Motor leads enter a console through its wall, but the hood that forms this wall has to come off without unplugging them. We need a part, fixed to the base, that carries the glands and closes the wall's notch from inside. Three go in each machine, 150 a year.

Datum is the wall's inner face, the base's top and the notch's middle. The notch is 216 mm wide and 48 mm high, open at the bottom; the wall is 336 mm wide outside. Four M25 glands are needed, with nuts 30 mm across flats. The hood is held by M4 screws through the wall at ±128 mm, 28 mm up, driven from outside with no access behind. The base has M5 threads at ±122 mm, 22 mm inward. The wall is welded, so its place can vary by a millimetre or so.

An angle of 2 mm DC01, laser cut and bent once, does both jobs: the upright closes the notch and the foot screws to the base.

The upright is 290 mm wide and 56 mm high, so it overlaps the notch by 37 mm at each side and 8 mm on top. The four 25.3 mm gland holes lie at ±42 and ±86 mm, 28 mm up. A nut measures 34.6 mm over its corners, so 9 mm remains between neighbours for turning it, and its lowest corner stays 10 mm above the base, clear of the bend.

Nobody can hold a nut behind the wall, so two 5.4 mm holes at ±128 mm take pressed-in M4 clinch nuts for the hood's screws.

The foot is 34 mm deep. Its two holes are slots, 9.5 × 5.5 mm, pointing at the wall. They let the plate move 2 mm either way until it lies against the welded wall, and then it is tightened.

The part in CadQuery (millimetres):

```python
"""Gland plate."""

import cadquery as cq

M5_HOLE = 5.5
CLINCH_HOLE = 5.4
HOOD_SCREW_SIDE = 128
GLAND_PLATE_T = 2
GLAND_PLATE_W = 290
GLAND_PLATE_H = 56
GLAND_PLATE_FOOT = 34
GLAND_SIDES, GLAND_H, GLAND_PLATE_SCREWS = (-86, -42, 42, 86), 28, [(-22, -122), (-22, 122)]
GLAND_HOLE = 25.3
GLAND_PLATE_SLOT = 9.5  # sets the plate against the welded wall
HOOD_SCREWS = [(side * HOOD_SCREW_SIDE, GLAND_H) for side in (-1, 1)]

t = GLAND_PLATE_T
plate = (
    cq.Workplane("XZ")
    .moveTo(0, GLAND_PLATE_H)
    .lineTo(-t, GLAND_PLATE_H)
    .lineTo(-t, 2 * t)
    .tangentArcPoint((-2 * t, t), relative=False)
    .lineTo(-GLAND_PLATE_FOOT, t)
    .lineTo(-GLAND_PLATE_FOOT, 0)
    .lineTo(-2 * t, 0)
    .tangentArcPoint((0, 2 * t), relative=False)
    .close()
    .extrude(GLAND_PLATE_W / 2, both=True)
)
plate = (
    plate.copyWorkplane(cq.Workplane("YZ"))
    .pushPoints([(y, GLAND_H) for y in GLAND_SIDES])
    .circle(GLAND_HOLE / 2)
    .cutBlind(-t)
)
plate = (
    plate.copyWorkplane(cq.Workplane("YZ"))
    .pushPoints(HOOD_SCREWS)
    .circle(CLINCH_HOLE / 2)
    .cutBlind(-t)
)
plate = (
    plate.copyWorkplane(cq.Workplane("XY"))
    .pushPoints(GLAND_PLATE_SCREWS)
    .slot2D(GLAND_PLATE_SLOT, M5_HOLE)
    .cutBlind(t)
)

result = plate
```
